The robot arm's first joint turns about a vertical axis and has to stand on the body. Design the part that houses it and bolts it down. Datum is the top of the joint's bearing cap; depths run downward.

- Roller bearing: 55 mm outside, 5.5 to 15.5 deep. Its cap has eight M2.5 screws on a 61 mm circle and a 68 mm skirt bore for a 1.5 mm O-ring.
- Gear ring: 60 mm outside, top at 39.9, eight M3 screws on a 54 mm circle from below.
- Stator: 60 mm outside, 58.4 to 68.4, bonded; it needs cooling.
- Rear shield: 61 mm outside, 73.9 to 78.9, five radial M3 threads 45 degrees apart, the middle one opposite the supply leads. The first, third and fifth are used here.
- Circuit board of 62 mm at 98.9. A lid closes a 64 mm bore at 108.
- Mounting plate: top at 91, 8 thick, bore 70.5, four M6 threads on a 70 mm square. Midway between two threads a slot for the supply leads, 12 mm wide, runs from the bore out to 59 mm from the axis.
- A rubber deck seal grips a 70 mm tube at 25.

Tilting load is 46 N m, peak torque 54 N m. Supply leads enter from the side, below the flange. 120 a year.

Housing and flange are one piece, turned from 120 mm bar of 6061. A separate flange would add a fit and a row of screws in the path of the 46 N m. The four M6 screws see about 46/(2 x 0.07) = 330 N each while the arm points square to a side. When it points over a corner, the screw at the opposite corner sees the most, about 46/0.099 = 465 N.

The tube is 70 mm outside, as the deck seal wants, which leaves 5 mm of aluminium round the stator to carry its heat away. Inside, the bore narrows to 46 mm between bearing and gear. Both bear on that collar, one from each end, so the part is bored from both ends.

The flange is 116 mm across and 8 mm thick. Below it the tube runs on for 17 mm through the plate and gives the lid its 64 mm bore. At the top, a 65.6 mm spigot leaves the O-ring 1.2 mm, a fifth less than its thickness. An 8 mm side hole passes the leads.

The model, in CadQuery:

```python
"""Foot."""

import math
import cadquery as cq

PLATE_Z = 628
PLATE_T = 8
PLATE_TOP = PLATE_Z + PLATE_T
BASE_Z = 727
FOOT_FLANGE, FOOT_T, FOOT_SQUARE = 116, 8, 70
SLIP = 0.03
CLAMP_GAP = 0.2
CAP_SKIRT, CAP_LAP, CAP_GLAND = 1, 2, 1.2  # the cap's skirt laps a spigot of the housing, and squeezes an O-ring of 1.5 between them

PITCH = {2.5: 0.45, 3: 0.5}
CLEAR = {3: 3.4, 6: 6.6}

# Heights run along the joint's axis, from the bearing cap's face at 0 back into the link.
od, sleeve, bore = 70, 64, 60
roller = (30, 55, 10)
pitch_d = 43.18
cap_t, bearing_z = 6.5, -5.5
cap_pcd, cap_n = (roller[1] + od - 3) / 2, 8
spline_pcd, spline_n, spline_m = 54, 8, 3
washer_t, cup_l, spline_w, shield_t = 3, 21.4, 6.5, 12
stack, winding, plate_t, lip, standoff = 10, 4.5, 5, 1.5, 20
washer_z = bearing_z - roller[2]
cup_z = washer_z - washer_t
spline_z = cup_z - cup_l
shield_z = spline_z - spline_w
stack_z = shield_z - shield_t
plate_z = stack_z - stack - winding - 1
back_z = plate_z - plate_t
screw_z = back_z + plate_t / 2
board_z = back_z - standoff
back_face = -108
waist = math.ceil(pitch_d + 2)

FOOT_Z, FOOT_WAY_Z, FOOT_WAY = PLATE_TOP - BASE_Z, board_z + 3.2, 8  # the flange's underside and the leads' way, in the first module's place


def turned(*corners):
    """A round piece from the corners (diameter, z) or (diameter, z, chamfer) of its half section."""
    points, cut = [cq.Vector(c[0] / 2, c[1]) for c in corners], []
    for k, (corner, p) in enumerate(zip(corners, points)):
        if len(corner) > 2:
            cut += [p + (q - p).normalized() * corner[2] for q in (points[k - 1], points[(k + 1) % len(points)])]
        else:
            cut.append(p)
    return cq.Workplane("XZ").polyline(cut).close().revolve(360, (0, 0, 0), (0, 1, 0))


def tapped(part, plane, pcd, count, m, depth):
    """A circle of blind threads, with the core holes three pitches deeper."""
    return (
        part.copyWorkplane(cq.Workplane(plane))
        .polarArray(pcd / 2, 0, 360, count)
        .hole(m, depth)
        .polarArray(pcd / 2, 0, 360, count)
        .hole(m - PITCH[m], depth + 3 * PITCH[m])
    )


def radial(d, z, angle):
    """A workplane on the outside of a round piece, facing outward."""
    a = math.radians(angle)
    way = cq.Vector(math.cos(a), math.sin(a), 0)
    return cq.Workplane(cq.Plane(way * (d / 2) + cq.Vector(0, 0, z), (0, 0, 1), way))


# The first joint's housing, in one piece with the flange that bolts it down.
# From the rear shield's seat forward through the bore, and over the spigot for the cap's O-ring to the outside.
front, seat, spigot = -cap_t - CLAMP_GAP, bore + SLIP, od - 2 * (CAP_SKIRT + CAP_GLAND)
foot = turned(
    (seat + 1, plate_z),
    (seat, plate_z, 0.3),
    (seat, spline_z),
    (waist, spline_z, 0.3),
    (waist, washer_z),
    (roller[1], washer_z),
    (roller[1], front, 0.4),
    (spigot, front, 0.3),
    (spigot, front - CAP_LAP),
    (od, front - CAP_LAP, 0.3),
    (od, FOOT_Z + FOOT_T),
    (FOOT_FLANGE, FOOT_Z + FOOT_T, 0.5),
    (FOOT_FLANGE, FOOT_Z, 0.5),
    (od, FOOT_Z),
    (od, back_face, 0.5),
    (sleeve, back_face, 0.5),
    (sleeve, back_z - lip),
    (seat + 1, back_z - lip, 0.3),
)

# For the bearing cap and the circular spline.
foot = tapped(foot, cq.Plane((0, 0, front), (1, 0, 0), (0, 0, 1)), cap_pcd, cap_n, 2.5, 5.5)
foot = tapped(foot, cq.Plane((0, 0, spline_z), (1, 0, 0), (0, 0, -1)), spline_pcd, spline_n, spline_m, 2.5 * spline_m)

foot = (
    foot.copyWorkplane(cq.Workplane("XY", origin=(0, 0, FOOT_Z + FOOT_T)))
    .rarray(FOOT_SQUARE, FOOT_SQUARE, 2, 2)
    .hole(CLEAR[6], FOOT_T)
)

# For ISO 10642 M3 screws
for angle in (90, 180, 270):
    foot = foot.copyWorkplane(radial(od, screw_z, angle)).cskHole(CLEAR[3], 6.8, 90, depth=5)  # these hold the rear shield alone

foot = foot.copyWorkplane(radial(od, FOOT_WAY_Z, 0)).hole(FOOT_WAY, 5)  # way of the arm's supply and CAN leads

result = foot
```
